Feeders for a chip mounter stand on a loose plate that rolls in on a trolley. One guide at each side of the dock must lift the plate off the trolley and hold it in place. Datum: dock centre x, pillar front y, machine deck z.
- Plate: 372 mm wide, edges 22 mm thick, rear corners bevelled by 3 mm over 12 mm. Docked, its underside is at z 10 and its rear end at y 465. It arrives from the front, anywhere from 0 to 6 mm lower.
- Between the guides: the trolley's bearers under the plate reach x ±173, the feeders and their wall on top of it x ±168.5.
- Deck: starts at y 470, with M6 threads at x ±196, y 492 and 545.
- An air-driven locking pin, 8 mm, with an M12 x 1 nose, enters the plate from above at x 178.5, y 430, on one side.
- Small covers or cups screw on top at x ±196, y 342 or 518, with M4.
- Each guide carries 220 N, at worst near y 210.
- 600 a year.

The plate docks ahead of the deck, so the guide is a cantilever: 440 mm long, bolted over its rear 180 mm. With a body 19.9 x 42 mm, 220 N at the front end bends it by 220 x 260³ / (3 x 210,000 x 123,000) = 0.05 mm. C45 bright flat bar also resists the sliding plate.

The lip and ledge are milled. The ledge carries 11 mm of the plate's edge at z 10. Its ends fall by 6 mm over 15 mm, so even the lowest plate meets a ramp. A lip at mid-length leaves 0.1 mm above the plate; its underside slopes up at both ends for entry. The side face also leaves 0.1 mm. The 6.6 mm holes let the M6 screws shift by 0.3 mm each way, so both guides are set to a docked plate, with the locking pin in its hole and 0.1 mm feelers at the sides, before the screws are tightened.

The lip takes the threaded hole for the locking pin's nose. Everything is symmetrical about y 430, including two spare counterbored holes, so one piece turned end for end serves both sides.

The part in FreeCAD (millimetres):

```python
"""Dock guide, drawn at the dock's +x side. The plate (here called the bank) rides up the ledge's ramp, off its trolley, and in under the lip.

z counts from the floor: the deck's top, the brief's z 0, is at z 740.
"""

import FreeCAD as App
import Part
from FreeCAD import Vector


def pair(half, middle=0):
    return (middle - half, middle + half)


def mid(span):
    return (span[0] + span[1]) / 2


PITCH = {3: 0.5, 4: 0.7, 5: 0.8, 6: 1, 8: 1.25, 10: 1.5, 12: 1.75, 20: 2.5}
CLEAR = {3: 3.4, 4: 4.5, 5: 5.5, 6: 6.6, 8: 9, 12: 13.5}
COUNTERBORE = {3: 6.5, 4: 8, 5: 10, 6: 11, 12: 20}
BED_Z = (700, 740)
BANK_HALF = 186
BANK_Z = (750, 772)
GUIDE_PLAY = 0.1
GUIDE_X = (170, 206)
GUIDE_Y = (210, 650)
GUIDE_TOP = 782
LOCK_X = 178.5
LOCK_NOSE_D = 12
LEDGE_X, LEDGE_RAMP, GUIDE_LIP = 175, (15, 6), (25, 57, 8)  # ramp: long, high; lip: half its flat, half its length, the rise of its ends
GUIDE_BOLT_X, GUIDE_TAP_YS = 196, pair(88, mid(GUIDE_Y))
GUIDE_SCREWS = [Vector(GUIDE_BOLT_X, y, GUIDE_TOP - 6.5) for y in (492, 545)]


def block(xs, ys, zs):
    return Part.makeBox(xs[1] - xs[0], ys[1] - ys[0], zs[1] - zs[0], Vector(xs[0], ys[0], zs[0]))


def holes(d, points, span):
    """Cylinders down along -Z; the span is measured from each point."""
    return [Part.makeCylinder(d / 2, span[1] - span[0], point - Vector(0, 0, span[1])) for point in points]


def prism(corners, span):
    """An outline in (y, z), drawn out along X."""
    points = [Vector(span[0], y, z) for y, z in corners]
    face = Part.Face(Part.makePolygon(points + points[:1]))
    return face.extrude(Vector(span[1] - span[0], 0, 0))


def clearance(size, points, grip, sunk):
    """Through holes for screws, counterbored so deep."""
    return holes(CLEAR[size], points, (0, grip)) + holes(COUNTERBORE[size], points, (-sunk, 0))


def tapped(size, length, points):
    """Blind threads for screws, with two pitches to spare and two of core hole."""
    pitch = PITCH[size]
    end = length + 2 * pitch
    return holes(size, points, (0, end)) + holes(size - pitch, points, (end, end + 2 * pitch))


(front, back), (long, high), (flat, half, rise), middle = GUIDE_Y, LEDGE_RAMP, GUIDE_LIP, mid(GUIDE_Y)
flank, ledge, lip = BANK_HALF + GUIDE_PLAY, BANK_Z[0], BANK_Z[1] + GUIDE_PLAY

guide = block((flank, GUIDE_X[1]), GUIDE_Y, (BED_Z[1], GUIDE_TOP))
guide = guide.fuse(prism([(front, BED_Z[1]), (back, BED_Z[1]), (back, ledge - high), (back - long, ledge), (front + long, ledge), (front, ledge - high)], (LEDGE_X, flank)))
guide = guide.fuse(prism([(middle - half, GUIDE_TOP), (middle - half, lip + rise), (middle - flat, lip), (middle + flat, lip), (middle + half, lip + rise), (middle + half, GUIDE_TOP)], (GUIDE_X[0], flank)))
guide = guide.removeSplitter()

cuts = clearance(6, GUIDE_SCREWS + [Vector(p.x, 2 * middle - p.y, p.z) for p in GUIDE_SCREWS], GUIDE_TOP - BED_Z[1] - 6.5, sunk=6.5)
cuts += tapped(4, 8, [Vector(GUIDE_BOLT_X, y, GUIDE_TOP) for y in GUIDE_TAP_YS])
cuts += holes(LOCK_NOSE_D, [Vector(LOCK_X, middle, GUIDE_TOP)], (0, GUIDE_TOP - BANK_Z[1]))
for tool in cuts:
    guide = guide.cut(tool)

result = guide.removeSplitter()
Part.show(result)
```
